Design the base that carries a collaborative robot arm on its pedestal, 500 a year. Heights are from the pedestal's top, which is 240 mm square with four M8 threads on Ø180 at 45° and two 8 mm dowels on Ø184 at 0° and 180°. The first joint's spigot, Ø148 and 16 mm long, enters from above to a top face at 93 mm; it has twelve radial M5 threads 9 mm below that face, from 15° in 30° steps, and a notch at 30° for a 5 mm dowel. A supply connector with an M20 × 1.5 thread sits at the back, at 90°, its axis 57 mm up and its face 85 mm from the centre. A Ø167 plate with six M3 screws on Ø159, over an O-ring of 150 × 2, closes the underside. The arm tips it with up to 550 N m and twists it with 540, when a joint's brake slips. It must keep out dust and splashes, and take knocks.

The base has to widen from a Ø148 socket to a Ø180 bolt circle and stay hollow for cables. A sand casting in A356, treated to T6, gives that shape with one core; at 500 a year, milling it from solid would waste most of the block.

The outside flares from a neck of about Ø160 to Ø204, with 1.2° of draft and R10 at the neck. Four open pockets, 22 mm wide, leave 11 mm of metal under the M8 heads and room for a key.

At the socket the wall is 5 mm under a shallow groove. Bending there is only 550,000 / 89,100 = 6 MPa before the screw holes. The M5 countersinks set the thickness: they go 3.1 mm deep and leave about 1.9. The groove, 13 mm wide, takes a band that hides the screws.

A flat pad, spot-faced to Ø30, seats the connector. Below, a Ø168 recess sinks the plate, and a Ø154 step holds its O-ring at 1.5 mm.

CAD program (CadQuery, mm):

```python
"""Foot."""

import math
import cadquery as cq

SHOULDER_HEIGHT = 186
LEAD = 0.5  # lead-in chamfer
PITCH = {2.5: 0.45, 3: 0.5, 4: 0.7, 5: 0.8, 6: 1, 8: 1.25}
CLEARANCE = {2.5: 2.9, 3: 3.4, 4: 4.5, 5: 5.5, 6: 6.6, 8: 9}
FLAT_HEAD = 2.24  # ISO 10642 head, in diameters


class Bolts:
    """A circle of screws."""

    def __init__(self, count, circle, d, length, start=0):
        self.count = count
        self.circle = circle
        self.d = d
        self.length = length
        self.start = start

    @property
    def spots(self):
        return [polar(self.circle / 2, self.start + 360 * k / self.count) for k in range(self.count)]


def polar(r, angle):
    return r * math.cos(math.radians(angle)), r * math.sin(math.radians(angle))


SEAM_GAP = 1
KEY_DEPTH = 3  # of a seam's dowel, from the port's floor and into the spigot
LAND = 2.5  # from a port's end to its band
GROOVE_DEPTH = 1
SCREW_SINK = 0.25


class Size:
    def __init__(self, radius, spigot, spigot_length, band, seam, rim):
        self.radius = radius
        self.spigot = spigot  # also the output bearing's outside
        self.spigot_length = spigot_length
        self.band = band
        self.seam = seam  # radial
        self.rim = rim

    groove_radius = property(lambda j: j.radius - GROOVE_DEPTH)
    seam_depth = property(lambda j: LAND + j.band / 2)


LARGE = Size(radius=80, spigot=148, spigot_length=16, band=13, seam=Bolts(12, 0, 5, 12, 15), rim=8)
PORT_STEP = 0.3  # the port is so much slimmer than the barrel that it blends into
BLEND = 10
BORE_STOCK = 2.5  # a cast bore is so much smaller, a side; what is left of it is the spigot's shoulder
LARGE_HOUSING_NOSE = 92
FOOT_RADIUS = 102
FOOT_RIM = 11
FOOT_FLARE = 42
FOOT_HEIGHT = SHOULDER_HEIGHT - LARGE_HOUSING_NOSE - SEAM_GAP
FOOT_BORE = 147
CAST_DRAFT = 1.2
FLOOR_BOLTS = Bolts(4, 180, 8, 0, 45)
POCKET_WIDTH = 22
POCKET_CIRCLE = 185
DOWEL = 8
FOOT_RECESS = 168, 6
FOOT_PLATE_BOLTS = Bolts(6, 159, 3, 8)
FOOT_SEAL, FOOT_SEAL_ROOM = (150, 2), 1.5  # the O-ring over the plate: bore and cord, and what it is squeezed to
FOOT_REBATE = FOOT_SEAL[0] + 2 * FOOT_SEAL[1]
INLET_HEIGHT = 57
INLET_FACE = 85
INLET_PAD, INLET_SPOT = 36, 30
INLET_THREAD = 20, 1.5


def tan(angle):
    return math.tan(math.radians(angle))


def turned(points):
    """The outline (r, z), revolved about z."""
    return cq.Workplane("XZ").polyline(points).close().revolve(360, (0, 0, 0), (0, 1, 0))


def cut_port(body, j, height):
    """A port is bored for the spigot, grooved for the band, and drilled under it for the screws and the dowel."""
    r, sink, hole = j.spigot / 2, (FLAT_HEAD * j.seam.d + 2 * SCREW_SINK) / 2, CLEARANCE[j.seam.d] / 2
    bore = turned([(0, 0), (r + LEAD, 0), (r, -LEAD), (r, -j.spigot_length), (0, -j.spigot_length)])
    groove = (
        cq.Workplane("XY", origin=(0, 0, -LAND - j.band))
        .circle(j.radius + 2)
        .circle(j.groove_radius)
        .extrude(j.band)
    )
    body = body.cut(bore.translate((0, 0, height))).cut(groove.translate((0, 0, height)))

    screw = (
        turned([(0, 0.05), (sink + 0.05, 0.05), (hole, hole - sink), (hole, -j.rim), (0, -j.rim)])
        .rotate((0, 0, 0), (0, 1, 0), 90)
        .translate((j.groove_radius, 0, height - j.seam_depth))
    )
    for k in range(j.seam.count):
        body = body.cut(screw.rotate((0, 0, 0), (0, 0, 1), j.seam.start + 360 * k / j.seam.count))

    # A seam's dowel stands in the port's wall between two screws, under the band.
    dowel = (
        turned([(0, 0.5), (j.seam.d / 2, 0.5), (j.seam.d / 2, -j.rim), (0, -j.rim)])
        .rotate((0, 0, 0), (0, 1, 0), 90)
        .translate((j.groove_radius, 0, height + KEY_DEPTH - j.spigot_length))
        .rotate((0, 0, 0), (0, 0, 1), 360 / j.seam.count)
    )
    return body.cut(dowel)


def foot_skin():
    top = LARGE.radius - PORT_STEP
    neck = top + (FOOT_HEIGHT - FOOT_FLARE) * tan(CAST_DRAFT)
    skin = (
        turned([(0, 0), (FOOT_RADIUS, 0), (FOOT_RADIUS - FOOT_RIM * tan(CAST_DRAFT), FOOT_RIM), (neck, FOOT_FLARE),
                (top, FOOT_HEIGHT), (0, FOOT_HEIGHT)])
        .edges(cq.selectors.NearestToPointSelector((0, 0, FOOT_FLARE)))
        .fillet(BLEND)
        .edges(cq.selectors.NearestToPointSelector((0, 0, FOOT_RIM)))
        .fillet(4)
    )
    # the connector's pad
    half, foot = INLET_PAD / 2, FOOT_RIM - INLET_HEIGHT
    draft = math.radians(CAST_DRAFT)
    face = cq.Plane(origin=(0, INLET_FACE + 2, INLET_HEIGHT), xDir=(1, 0, 0), normal=(0, -math.cos(draft), -math.sin(draft)))
    pad = (
        cq.Workplane(face)
        .moveTo(half, 0)
        .lineTo(half + 2, foot)
        .lineTo(-half - 2, foot)
        .lineTo(-half, 0)
        .threePointArc((0, half), (half, 0))
        .close()
        .extrude(INLET_PAD / 2)
    )
    return skin.union(pad)


def foot_room():
    sleeve, shoulder = LARGE.spigot / 2 - BORE_STOCK, FOOT_HEIGHT - LARGE.spigot_length - 4
    return turned([(0, 0), (FOOT_BORE / 2, 0), (FOOT_BORE / 2, shoulder - 8), (sleeve, shoulder), (sleeve, FOOT_HEIGHT), (0, FOOT_HEIGHT)])


def drill_foot(body):
    # floor bolt holes
    body = body.cut(cq.Workplane("XY").pushPoints(FLOOR_BOLTS.spots).circle(CLEARANCE[FLOOR_BOLTS.d] / 2).extrude(FOOT_RIM + 1))

    # dowel holes, reamed
    r, depth = DOWEL / 2, 8
    reamed = turned([(0, 0), (r, 0), (r, depth + 1), (0, depth + 1 + 0.6 * r)])
    for angle in (0, 180):
        x, y = polar(FLOOR_BOLTS.circle / 2 + 2, angle)
        body = body.cut(reamed.translate((x, y, 0)))

    # foot plate threads
    d, depth = FOOT_PLATE_BOLTS.d, 7
    core = round(d - PITCH[d] + 0.01, 1) / 2
    drilled = depth + 3 * PITCH[d]
    tapped = turned([(0, 0), (d / 2, 0), (d / 2, depth), (core, depth), (core, drilled), (0, drilled + 0.6 * core)])
    for x, y in FOOT_PLATE_BOLTS.spots:
        body = body.cut(tapped.translate((x, y, FOOT_RECESS[1])))
    return body


def make_foot():
    recess = cq.Workplane("XY").circle(FOOT_RECESS[0] / 2).extrude(FOOT_RECESS[1])
    rebate = cq.Workplane("XY").circle(FOOT_REBATE / 2).extrude(FOOT_RECESS[1] + FOOT_SEAL_ROOM)
    pockets = (
        cq.Workplane("XY", origin=(0, 0, FOOT_RIM))
        .polarArray(POCKET_CIRCLE / 2 + POCKET_WIDTH / 2, FLOOR_BOLTS.start, 360, FLOOR_BOLTS.count)
        .slot2D(2 * POCKET_WIDTH, POCKET_WIDTH)
        .extrude(FOOT_HEIGHT)
    )
    inlet = cq.Workplane("XZ", origin=(0, INLET_FACE, INLET_HEIGHT))
    spot = inlet.circle(INLET_SPOT / 2).extrude(-5)
    thread = inlet.circle(INLET_THREAD[0] / 2).extrude(INLET_PAD / 2)

    foot = foot_skin().cut(foot_room()).cut(recess).cut(rebate).cut(pockets).cut(spot).cut(thread)
    return cut_port(drill_foot(foot), LARGE, FOOT_HEIGHT)


result = make_foot()
```
